Background: the first reduction in a small servo, 5:1, running at 4,000 rpm.

Requirements, with heights from the wheel's lower face:
- It meshes with a ten-tooth pinion of module 0.3, 20°, shift +0.4, on 9 mm centres. The pinion spans −0.15 to 1.85 mm.
- It is carried by a second pinion's plain round spigot, 2.43 mm across and 1 mm long, and must pass 28 mN m to it at stall.
- A fixed flat wall stands 7.8 mm from the axis on the motor's side, with a window 4 mm wide for the mesh. The deck lies at −0.25 mm, and another wheel turns above from 1.6 mm.
- It reverses constantly, in grease, at 0 to 55 °C.
- 300,000 a year; every fraction of a cent counts.

A flat disc is all this job needs, so I blank and pierce it from 1 mm C260 strip, which wastes less time than turning a thin slice from thick bar. The teeth are hobbed afterwards on the reamed bore, so that they run true to it at 4,000 rpm.

Fifty teeth give 5:1. The pinion's +0.4 shift is answered with −0.4, which keeps 9 mm centres and brings the tips to 15.36 mm across. The window's edges lie √(7.8² + 2²) = 8.05 mm from the axis, which leaves 0.37 mm.

The load is light: 28 / 7.5 = 3.7 N at the teeth, or about 36 MPa at the root. One millimetre is therefore enough, and it matches the spigot. It also leaves 0.6 mm below the next wheel, in case both rock.

The bore is 2.4 mm, a 0.03 mm press on the spigot. Its edges are broken by 0.15 mm for entry.

The model, in build123d:

```python
"""First wheel."""

import math
from typing import NamedTuple
from build123d import *

class Gear(NamedTuple):
    module: float
    teeth: int
    shift: float
    face: float
    thinned: float  # its share of the mesh's backlash

    @property
    def pitch_r(self):
        return self.module * self.teeth / 2

    @property
    def tip_r(self):
        return self.pitch_r + self.module * (1 + self.shift)

    @property
    def root_r(self):
        return self.tip_r - 2.25 * self.module


PRESSURE_ANGLE, SHIFT = 20, 0.4
WHEEL_1 = Gear(0.3, 50, -SHIFT, 1, 0.04)
SEAT_1 = 2.4
EDGE_BREAK = 0.15


def half_section(points):
    """A turned piece's section, from (radius, height) corners."""
    with BuildSketch(Plane.XZ) as section:
        with BuildLine():
            Polyline(points, close=True)
        make_face()
    return section.sketch


def tooth_gaps(gear, z):
    """The gaps between involute teeth at height z, with a tooth on +X."""
    pressure = math.radians(PRESSURE_ANGLE)
    base_r, foot_r = gear.pitch_r * math.cos(pressure), gear.root_r + 0.25 * gear.module
    start_r = max(base_r, foot_r)
    thickness = gear.module * (math.pi / 2 + 2 * gear.shift * math.tan(pressure)) - gear.thinned

    def flank(r):
        roll = math.acos(base_r / min(max(r, base_r), gear.tip_r))
        angle = math.pi / gear.teeth - thickness / (2 * gear.pitch_r) - math.tan(pressure) + pressure + math.tan(roll) - roll
        return r * math.cos(angle), r * math.sin(angle)

    with BuildSketch() as gap:
        with BuildLine():
            Spline([flank(start_r + (gear.tip_r + 0.005 - start_r) * (k / 4) ** 1.5) for k in range(5)])
            if start_r > foot_r:
                Line(flank(foot_r), flank(start_r))
            Polyline(flank(gear.tip_r + 0.005), flank(gear.tip_r + gear.module), (gear.tip_r + gear.module, 0))
            mirror(about=Plane.XZ)
            x, y = flank(foot_r)
            ThreePointArc((x, y), (gear.root_r, 0), (x, -y))
        make_face()
    with BuildSketch(Plane.XY.offset(z)) as gaps:
        with PolarLocations(0, gear.teeth, start_angle=180 / gear.teeth):
            add(gap.sketch)
    return gaps.sketch


def bore_section(d, bottom, top, lead_in=EDGE_BREAK):
    """The corners of a through bore with a lead-in at each end, from the top down."""
    return [(d / 2 + lead_in, top), (d / 2, top - lead_in), (d / 2, bottom + lead_in), (d / 2 + lead_in, bottom)]


gear = WHEEL_1
seat = SEAT_1

with BuildPart() as wheel:
    revolve(half_section([(gear.tip_r, 0), (gear.tip_r, gear.face), *bore_section(seat, 0, gear.face)]), Axis.Z)
    extrude(tooth_gaps(gear, 0), gear.face, dir=(0, 0, 1), mode=Mode.SUBTRACT)

result = wheel.part
```
